- Carries an upright gearhead with its motor on top of a robot's arm tube, and slides along it to fit and tighten a belt.
- Datum: the gearhead's axis in its nominal place; u points along the tube toward the belt's far end.
- Tube: 80 mm wide, flat top. Inside, two bars centred 31 mm either side of the middle can take threads.
- The belt runs 25 mm below the tube's top, and 35 mm below the gearhead's mounting face.
- Gearhead: flange 60 mm square, pilot 50 mm, four M5 threads on a 70 mm circle, shaft pointing down.
- Travel: 8 mm toward the far end to slip the belt on, 3 mm away from it to tighten. A screw pushes on the front edge.
- Belt pull: 880 N.
- Three hundred a year.

The two belt heights differ by 10 mm, so that is the plate's thickness. It rests directly on the tube and is as wide, 80 mm.

The gearhead's pilot sits in a 50 mm bore. Its four M5 screws come from below, with their heads sunk 5.5 mm, so the underside stays flat and slides.

Four 5.5 mm slots above the inner bars allow 11 mm of travel. They are set 2.5 mm to the rear of a symmetrical place, because the plate moves 8 mm one way and only 3 mm the other. The slots' middles stand 88 mm apart along the tube. The plate is 116 mm long, which leaves about 8 mm of edge beyond the slots in front and 3 mm behind.

The screws' heads bear only on the slots' edges, so I tighten them to 3 kN each. The four then hold 4 x 3,000 x 0.15 = 1.8 kN by friction, twice the belt's pull. The front edge is left plain for the tightening screw.

It is milled from aluminium plate in two set-ups and anodised.

The model, in build123d:

```python
"""Gearhead plate."""

import math
from build123d import *

ARM_MOTOR = dict(side=60, length=82, cap=22, flange=7, pcd=70, screw=4, pilot=50, shaft=14, shaft_l=30, key=5)
ARM_W = 80
ARM_WALL = 3
BAR_T = 12
BAR_V = ARM_W / 2 - ARM_WALL - BAR_T / 2
GEAR_PLATE_L = 116
GEAR_PLATE_T = 10
GEAR_PLATE_SLOT_U = 44
WRIST_SLACK, WRIST_TENSION = 8, 3  # the gearhead slides this far toward the belt's far end to take the belt, and this far back to tighten it
CLEAR = {3: 3.4, 4: 4.5, 5: 5.5, 6: 6.6, 8: 9, 10: 11}
SINK = {4: 8, 5: 9.5, 6: 11, 8: 14.5, 10: 17.5}
LEAD_IN = 0.5
X = Vector(1, 0, 0)
Z = Vector(0, 0, 1)
CUT = Mode.SUBTRACT
HANGING = (Align.CENTER, Align.CENTER, Align.MAX)


def spot(point, way=Z, across=None):
    """A place whose z points along way."""
    return Plane(origin=point, x_dir=across, z_dir=way).location


def on_z(points, z, way=1):
    return [spot((x, y, z), Z * way, X) for x, y in points]


def circle_of(pcd, count, start=0):
    turns = [math.radians(start + 360 * k / count) for k in range(count)]
    return [(pcd / 2 * math.cos(t), pcd / 2 * math.sin(t)) for t in turns]


def shifted(points, a, b):
    return [(x + a, y + b) for x, y in points]


def prism(sketch, plane, amount, mode=Mode.ADD):
    extrude(plane * sketch, amount=amount, dir=plane.z_dir, mode=mode)


def rectangle(x0, x1, y0, y1, r=0):
    with BuildSketch() as outline:
        with Locations(((x0 + x1) / 2, (y0 + y1) / 2)):
            Rectangle(abs(x1 - x0), abs(y1 - y0))
        if r:
            fillet(outline.vertices(), r)
    return outline.sketch


def drill(places, d, depth):
    with Locations(*places):
        Cylinder(d / 2, depth, align=HANGING, mode=CUT)


def counterbore(places, size, depth, sink, d=None):
    drill(places, CLEAR[size], depth)
    drill(places, d or SINK[size], sink)


def lead_in(places, d):
    with Locations(*places):
        Cone(d / 2, d / 2 + LEAD_IN, LEAD_IN, align=HANGING, mode=CUT)


def seat(places, d, depth):
    """A bored or reamed hole with its lead-in."""
    drill(places, d, depth)
    lead_in(places, d)


def slots(places, width, play, depth, turn=0):
    with BuildSketch() as outline:
        SlotCenterToCenter(play, width, rotation=turn)
    for place in places:
        prism(outline.sketch, Plane(place), -depth, CUT)


def motor_holes(motor):
    return circle_of(motor["pcd"], 4, 45)


GEAR_PLATE_SCREWS = [(a * GEAR_PLATE_SLOT_U, b * BAR_V) for a in (-1, 1) for b in (-1, 1)]

with BuildPart() as plate:
    prism(rectangle(-GEAR_PLATE_L / 2, GEAR_PLATE_L / 2, -ARM_W / 2, ARM_W / 2, 4), Plane.XY, GEAR_PLATE_T)
    seat(on_z([(0, 0)], GEAR_PLATE_T), ARM_MOTOR["pilot"], GEAR_PLATE_T)
    counterbore(on_z(motor_holes(ARM_MOTOR), 0, -1), 5, GEAR_PLATE_T, 5.5)
    slots(on_z(shifted(GEAR_PLATE_SCREWS, (WRIST_TENSION - WRIST_SLACK) / 2, 0), GEAR_PLATE_T), CLEAR[5], WRIST_SLACK + WRIST_TENSION, GEAR_PLATE_T)

result = plate.part
```
